A lid closes the front of a card room in a games box by sliding sideways. With x from the box's centre and y rearward from the middle of the grooves, it runs between plates 30 mm apart, in grooves 2.5 mm deep and 4.8 mm wide that reach full width at x = 20 mm and are open at the box's end; shut, it must stop against a partition's nose, whose side is at x = 22 and whose tip is at y = 0.6, leave a 1 mm seam to a drawer front ending at x = 19, and finish level with the end wall at x = 152. The partition's face is at y = 2.6 with an 8 x 2 mm magnet centred at x = 26.3, mid height, which should keep pulling the lid shut; it may be pushed home with 100 N, in rooms of 30 to 65 % humidity, and 2,000 a year are needed.

The lid is a mahogany strip sawn to 132 x 34.2 x 4 mm with the grain along the slide, so swelling hardly changes its length. In the 4.8 mm groove it has 0.4 mm of play a side. It stands on the lower groove's floor with 0.8 mm free above, and its top edge still engages 1.7 mm.

A 2 x 2 mm rebate in the inner back corner fits over the nose. The lid's front lip reaches x = 20 and hides the stop. Even with the lid at the front of its play, 1 mm of shoulder bears over about 34 mm of height, so 100 N gives 3 MPa along the grain.

The pocket for an 8 x 2 mm magnet is 8.2 mm across and 2.2 mm deep, centred 8.3 mm from the inner end. That is 2 mm beyond the partition's magnet, so the pull is still inward when the lid is shut. 1.8 mm of wood remains in front.

CAD program (CadQuery, mm):

```python
"""Lid. x runs outward from its inner end, y along its height from the middle, z rearward from its back face.

Shut, the origin lies at x = 20, y = 2 in the brief's measure.
"""

import cadquery as cq

ROOM_H = 30
CASE_L = 304
PARTITION_T = 14
HOUSING = 2
GLUE_GAP = 0.1  # a side
HEADROOM = 0.8  # over the lids
LID_T, SEAM = 4, 1
GROOVE_DEPTH = 2.5
FRONT_W = 38
DRAWER_PLAY = 0.3
MAGNET_D, MAGNET_T = 8, 2  # neodymium disc 8 x 2, N35; unlike poles face each other
MAGNET_SUNK = 0.2  # so that a pair never strikes
MAGNET_LEAD = 2  # a lid's magnet stops short of its mate, and so keeps pulling
PARTITION_X = (FRONT_W + PARTITION_T) / 2 + DRAWER_PLAY
LID_X = FRONT_W / 2 + SEAM
LID_L, LID_H = CASE_L / 2 - LID_X, ROOM_H + 2 * GROOVE_DEPTH - HEADROOM
POCKET_D, POCKET_DEPTH = MAGNET_D + 2 * GLUE_GAP, MAGNET_T + MAGNET_SUNK
LID_POCKET_X = PARTITION_X + MAGNET_LEAD - LID_X

lid = (
    cq.Workplane("XY")
    .rect(LID_L, LID_H, centered=(False, True))
    .extrude(-LID_T)
    .cut(cq.Workplane("XY").box(2 * HOUSING, LID_H, 2 * HOUSING))  # rebate for the partition's nose
    .pushPoints([(LID_POCKET_X, 0)])
    .hole(POCKET_D, POCKET_DEPTH)
)

result = lid
```
